The jack of our press stands on a carriage that slides up and down between two uprights, 175 mm in all. At each of its four corners a finger must reach past the upright's flange and keep the carriage from swinging to front or rear.

All positions are from the press's centre. The carriage's side walls are 45 mm high and 43 mm to front and rear, and they end 244 mm to left and right. The uprights' flanges start at 250 mm and end at 296. Their outer faces are nominally 50 mm to front and rear, but rolling can bring them to 51. It must never jam on these coated faces. Damp rooms.

Pumping tilts the jack about its top end with 200 N m, and the fingers are 255 mm lower. One pair takes about 780 N, 390 N a finger, outward. We need 12,000 a year.

The finger has to run 9 mm further out than the wall that carries it. A strip with a joggle does that in one piece: S235 flat bar, 45 x 4 mm, cut and bent twice. It welds to the carriage and is coated with it.

The lap is 38 mm long. The strip then steps out at 40 degrees and runs on to 92 mm. Its inner face stands 52 mm from the centre, which leaves 2 mm to a nominal upright and 1 mm to the deepest one, before coats.  The 45 mm height matches the carriage's wall.

With 390 N at the tip, 54 mm beyond the lap, the stress is 390 x 54 / (45 x 4² / 6) = 176 MPa. A 3 mm strip would see 312 MPa, above the 235 MPa yield.

The strip is the same either way up, so one part serves all four corners.

CAD program (CadQuery, mm):

```python
"""Guide. A joggled strip: its lap lies on y = 0, its finger stands off the upright's flange.

x = 0 is 196 mm to the side of the press's centre, and x runs outward. y = 0 is the outer face of the carriage's wall,
43 mm to front or rear of the centre. z = 0 is the wall's mid-height.
"""

from math import radians, tan
import cadquery as cq

CHANNEL_H = 100
GUIDE_GAP = CHANNEL_H + 4
CARRIAGE_W = 86
GUIDE_L = 92
GUIDE_H = 45
GUIDE_T = 4
GUIDE_LAP, GUIDE_ANGLE, GUIDE_R = 38, 40, 4
GUIDE_STEP = (GUIDE_GAP - CARRIAGE_W) / 2

run, shift = GUIDE_STEP / tan(radians(GUIDE_ANGLE)), GUIDE_T * tan(radians(GUIDE_ANGLE / 2))
back = [(GUIDE_LAP, 0), (GUIDE_LAP + run, GUIDE_STEP)]
face = [(x - shift, y + GUIDE_T) for x, y in back]
guide = (
    cq.Workplane("XY")
    .polyline([(0, 0), *back, (GUIDE_L, GUIDE_STEP), (GUIDE_L, GUIDE_STEP + GUIDE_T), *face[::-1], (0, GUIDE_T)])
    .close()
    .extrude(GUIDE_H / 2, both=True)
)
for corners, radius in (((face[0], back[1]), GUIDE_R), ((back[0], face[1]), GUIDE_R + GUIDE_T)):
    first, second = [cq.selectors.NearestToPointSelector((x, y, 0)) for x, y in corners]
    guide = guide.edges(first + second).fillet(radius)

result = guide
```
